- Closes the rear of a round underwater actuator housing, and comes off for access to the electronics.
- Housing: aluminium, 136 mm outside, 110 mm bore, with a 2.5 mm long lead-in at its mouth. Six M4 threads, 10 mm deep, lie on a 123 mm circle.
- Seal: the O-ring used elsewhere in the actuator, 105 × 3 mm.
- A connector opens into the bore from the side; nothing may reach more than 12 mm into the housing.
- Pressure: 7.5 bar from outside.
- Sea water outside in two positions of three; dry air inside.
- Yearly need: 18.

The sea pushes the cap on with 0.75 × π/4 × 110² = 7.1 kN, so the screws only hold it at the surface. What matters is the disc's bending. Its middle is 6 mm thick. Even as a plate simply supported across the 110 mm bore, it sees 1.24 × 0.75 × (55/6)² = 78 MPa, against about 275 MPa for 6061-T6. At 3 mm it would yield.

I turn it from bar in two chuckings: a disc 136 mm across and 8 mm thick at the rim, with a 10 mm spigot that stops short of the connector. The spigot is hollowed to 98 mm. Its O-ring groove starts 3 mm from the shoulder, past the lead-in, and squeezes the 3 mm cord to about 2.3 mm. Six M4 screws are countersunk. Black anodising protects the aluminium from the sea.

A plain cap would have nothing to draw it off against the grip of its O-ring: it lies flush with the housing, and a blade forced into the joint would cut the anodising. So two M4 threads go through the rim, opposite each other on the 123 mm circle and midway between screws, for jacking screws that push on the housing's end. They lie outside the O-ring and open no way in for the sea. The jacking screws are brass, which is softer than the anodising, and 20 mm long: 12 mm comes through the rim, enough to lift out the whole 10 mm spigot. They are taken out again afterwards, because brass left there would corrode the aluminium in the sea.

CAD program (FreeCAD, mm):

```python
"""Actuator cap. z runs into the housing, whose mouth lies at z = -182; z = 0 is the actuator's mounting face, at its other end."""

import math

import FreeCAD as App
import Part
from FreeCAD import Vector

SPIGOT_PLAY = 0.1
EDGE = 0.5  # lead-in chamfer of turned pieces
ACT_D = 136
ACT_BORE = 110
ACT_PCD = 123
ACT_REAR = -182
SPIGOT_L = 10
GROOVE_W = 4
GROOVE_DEPTH = 2.3
CLEAR = {4: 4.5}


def bolt_circle(pcd, count, z=0, start=0):
    angles = [math.radians(start + 360 * k / count) for k in range(count)]
    return [Vector(pcd / 2 * math.cos(a), pcd / 2 * math.sin(a), z) for a in angles]


def turned(points):
    """Solid of revolution round z from points (radius, z)."""
    corners = [Vector(r, 0, z) for r, z in points]
    face = Part.Face(Part.makePolygon(corners + corners[:1]))
    return face.revolve(Vector(0, 0, 0), Vector(0, 0, 1), 360)


def cut_groove(shape, root, z, width=GROOVE_W):
    """A groove round z, down to the diameter root."""
    ring = turned([(root / 2, z - width / 2), (root, z - width / 2), (root, z + width / 2), (root / 2, z + width / 2)])
    return shape.cut(ring)


CAP_T = 8
outer = ACT_REAR - CAP_T
end = ACT_REAR + SPIGOT_L
cap_r = ACT_D / 2
spigot_r = (ACT_BORE - SPIGOT_PLAY) / 2
recess_r = (ACT_BORE - 12) / 2

# Half section, with its square outer corners chamfered
part = turned([
    (0, outer),
    (cap_r - EDGE, outer),
    (cap_r, outer + EDGE),
    (cap_r, ACT_REAR - EDGE),
    (cap_r - EDGE, ACT_REAR),
    (spigot_r, ACT_REAR),
    (spigot_r, end - EDGE),
    (spigot_r - EDGE, end),
    (recess_r + EDGE, end),
    (recess_r, end - EDGE),
    (recess_r, ACT_REAR - 2),
    (0, ACT_REAR - 2),
])

# O-ring groove
part = cut_groove(part, ACT_BORE - 2 * GROOVE_DEPTH, ACT_REAR + SPIGOT_L / 2)

holes = []

# Countersunk M4 screws
sink = 2.24 * 4
for spot in bolt_circle(ACT_PCD, 6, outer, 30):
    holes.append(Part.makeCylinder(CLEAR[4] / 2, CAP_T + 2, spot - Vector(0, 0, 1)))
    holes.append(Part.makeCone(sink / 2 + 0.5, 0.5, sink / 2, spot - Vector(0, 0, 0.5)))

# M4 threads, for two jacking screws that draw the cap off
for spot in bolt_circle(ACT_PCD, 2, outer):
    holes.append(Part.makeCylinder(4 / 2, CAP_T + 2, spot - Vector(0, 0, 1)))

for hole in holes:
    part = part.cut(hole)

result = part.removeSplitter()
Part.show(result)
```
